Background: a robot's lift is a chain of cranks, links and a coupling rod. This pin makes every joint in it, fixed in one member and carrying a needle bearing in the next. Datum is the outer face of the member that holds it.

Needs:
- held in a 20 mm bore, 19.05 mm deep from the datum; behind it there is room for a head 27 mm wide and 3 mm high;
- outside, a running surface for a needle bush with a 20 mm bore, in a bar 19.05 mm thick with about 0.7 mm of play on each side;
- the bar must slide on and off in the chassis with hand tools, and be kept on by an M8 screw and a 28 mm washer;
- load up to 9 kN at the middle of the bar;
- 3,000 a year.

Needles run straight on the pin, so its surface must be hard while the part that takes the thread should stay soft. 16MnCr5 allows both: the journal is case-hardened and the rest stopped off.

The pin is turned, then ground to two sizes. The seat is 20.04 mm, a press fit made on the bench from the back, up to a 26 × 3 mm head. The journal is 20 h6, drawn at 19.99 mm, and 20.45 mm long, which gives the bar its 0.7 mm on each side. The needles call for h6, 19.987 to 20.000 mm: a journal of 19.97 mm would lie 0.017 mm under that, and fewer needles would share the load. At h6 it still passes through a 20 H7 bore.

The M8 screw passes through a 9 mm hole in the journal and grips a thread in the shank. At the datum face the hollow section sees 9 kN × 10.2 mm / 750 mm³ = 122 MPa. A 1 mm chamfer leads the needles on.

The model, in CadQuery:

```python
"""Link pin. Its journal stands on z = 0. It is pressed in from the back up to its head, on the bench; the link slides on, and a washer and screw keep it there.
The thread lies in the soft shank."""

import cadquery as cq

CLEAR = {3: 3.4, 4: 4.5, 5: 5.5, 6: 6.6, 8: 9, 10: 11, 12: 13.5}
TIGHT = 0.04
LEAD_IN = 0.5
LINK_T = 19.05
LINK_GAP = 0.7
PIN_D = 20
PIN_HEAD = (26, 3)
CRANK_T = LINK_T + PIN_HEAD[1]

PIN_SIZES, PIN_JOURNAL = (PIN_D - 0.01, PIN_D + TIGHT), LINK_T + 2 * LINK_GAP  # journal h6, for the needles; seat pressed in

r, seat, head, bore = PIN_SIZES[0] / 2, PIN_SIZES[1] / 2, PIN_HEAD[0] / 2, CLEAR[8] / 2
pin = (
    cq.Workplane("XZ")
    .polyline([
        (4, -CRANK_T),
        (head - LEAD_IN, -CRANK_T),
        (head, -CRANK_T + LEAD_IN),
        (head, -LINK_T),
        (seat, -LINK_T),
        (seat, 0),
        (r, 0),
        (r, PIN_JOURNAL - 1),
        (r - 1, PIN_JOURNAL),
        (bore, PIN_JOURNAL),
        (bore, 0),
        (4, 0),
    ])
    .close()
    .revolve(360, (0, 0), (0, 1))
)

result = pin
```
